On our coil winder's head a vertical ball screw is driven by a toothed belt under a painted sheet-steel hood. The hood is open below and the machine is open at the front, so fingers could reach the screw's pulley. Close off that pulley from inside the hood.

Heights are measured down from the underside of the hood's roof, other sizes from the screw's axis. The pulley is 36 mm across its flanges and lies 12.5 to 33.5 mm down. The belt leaves to the rear through a 56 mm wide window in a plate whose face is 22 mm behind the axis. The hood's front is 34.5 mm ahead. A bearing support fills the space from 51.5 mm down. The head's beam, 18 mm ahead of the axis and beyond, rises to 48.5 mm down, and to 45.5 mm if the lift overruns and presses its buffer ring in by the full 3 mm.

The screw turns at up to 200 / 5 x 60 = 2,400 rpm. The hood lifts off upward for belt changes. 150 a year.

The guard only has to stop fingers, and it should leave with the hood when the belt is changed. A U of 1.5 mm DC01 sheet does this: laser-cut, bent twice, tacked under the hood's roof and coated with it. At 150 a year that needs no tool.

Inside it is 56 mm wide, as wide as the window, so the belt has the same way through both. Its front passes 2.7 mm ahead of the pulley's flanges. Its open side faces the plate, and the two edges stop 1 mm short of it, so the hood can be lowered without scraping.

The shroud is 46.5 mm high. It thus reaches 13 mm below the pulley, yet stays 2 mm above the beam at the top of its lift and 5 mm above the bearing support. The roof closes it from above.

The 2 mm above the beam are too few for an overrun: the buffer gives 3 mm, so the beam would strike the shroud and push it up by 1 mm. The beam's designer is asked for a notch across the beam's top edge under the shroud, 64 mm wide and 3 mm deep, which leaves 2 mm even then. The beam doesn't have this notch yet, and the shroud must not be made before that is settled. The shroud itself must not be shortened instead: 2 mm less would clear the beam, but would widen the gap above the bearing support to 7 mm, with the pulley only 11 mm behind it. ISO 13857 asks for 20 mm behind such a slot.

CAD program (build123d, mm):

```python
"""Pulley shroud. Inside the hood, it closes round the lift screw's pulley and belt"""

from build123d import *

RIGHT = (1, 0, 0)
BACK = (0, 1, 0)
UP = (0, 0, 1)


def pm(half, centre=0):
    return (centre - half, centre + half)


def size(span):
    return span[1] - span[0]


def inset(span, by):
    return (span[0] + by, span[1] - by)


SHEET = 1.5
RAM_Y = (396, 825)
BACK_PLATE_Y = (380, RAM_Y[0])
HOOD_Z = (1225, 1268)
BELT_WAY_X, SHROUD_Y, SHROUD_RIM = pm(28), (336, BACK_PLATE_Y[0] - 1), 1220  # rim: needs a notch 3 deep in the beam below it
WAY = {"x": RIGHT, "y": BACK, "z": UP}


def section_plane(axis, at):
    return {"x": Plane.YZ.offset(at), "y": Plane.XZ.offset(-at), "z": Plane.XY.offset(at)}[axis]


def prism(axis, span, corners, mode=Mode.ADD):
    """An outline of corners (u, v) or (u, v, radius), extruded."""
    with BuildSketch(section_plane(axis, span[0])) as section:
        Polygon(*[c[:2] for c in corners], align=None)
        for u, v, radius in (c for c in corners if len(c) == 3):
            fillet(section.vertices().sort_by_distance((u, v, 0))[0], radius)
    extrude(section.sketch, size(span), WAY[axis], mode=mode)


def beside(path, distance):
    """The line that runs at a distance to the left of a path."""
    normals = [Vector(a[1] - b[1], b[0] - a[0]).normalized() for a, b in zip(path, path[1:])]
    shifts = [(m + n) * (distance / (1 + m.dot(n))) for m, n in zip(normals[:1] + normals, normals + normals[-1:])]
    return [(u + shift.X, v + shift.Y) for (u, v), shift in zip(path, shifts)]


def folded(axis, span, path, thickness, radius=None):
    """Sheet that lies to the left of a path, bent at each corner to an inside radius, as a rule one thickness."""
    near, far, radius = list(path), beside(path, thickness), radius or thickness
    for k, (a, b, c) in enumerate(zip(path, path[1:], path[2:]), 1):
        turns_left = (b[0] - a[0]) * (c[1] - b[1]) > (b[1] - a[1]) * (c[0] - b[0])
        near[k] += (radius + thickness * turns_left,)
        far[k] += (radius + thickness * (not turns_left),)
    prism(axis, span, near + far[::-1])


def done(builder, threads=(), datum=Vector()):
    """A piece that stands around its own origin, with its threads."""
    piece = builder.part
    piece.datum = datum
    piece.threads = [{**t, "from": tuple(t["from"] - datum), "to": tuple(t["to"] - datum)} for t in threads]
    return piece


def centred(builder, threads=()):
    """A piece drawn from the machine's sizes gets its origin in the middle of its underside; datum is where that lies in the machine."""
    box = builder.part.bounding_box()
    datum = Vector(round(box.center().X, 1), round(box.center().Y, 1), round(box.min.Z, 1))
    with BuildPart() as piece, Locations(-datum):
        add(builder.part)
    return done(piece, threads, datum)


(left, right), (front, rear) = inset(BELT_WAY_X, -SHEET), SHROUD_Y
with BuildPart() as p:
    folded("z", (SHROUD_RIM, HOOD_Z[1] - SHEET), [(left, rear), (left, front), (right, front), (right, rear)], SHEET)

result = centred(p)
```
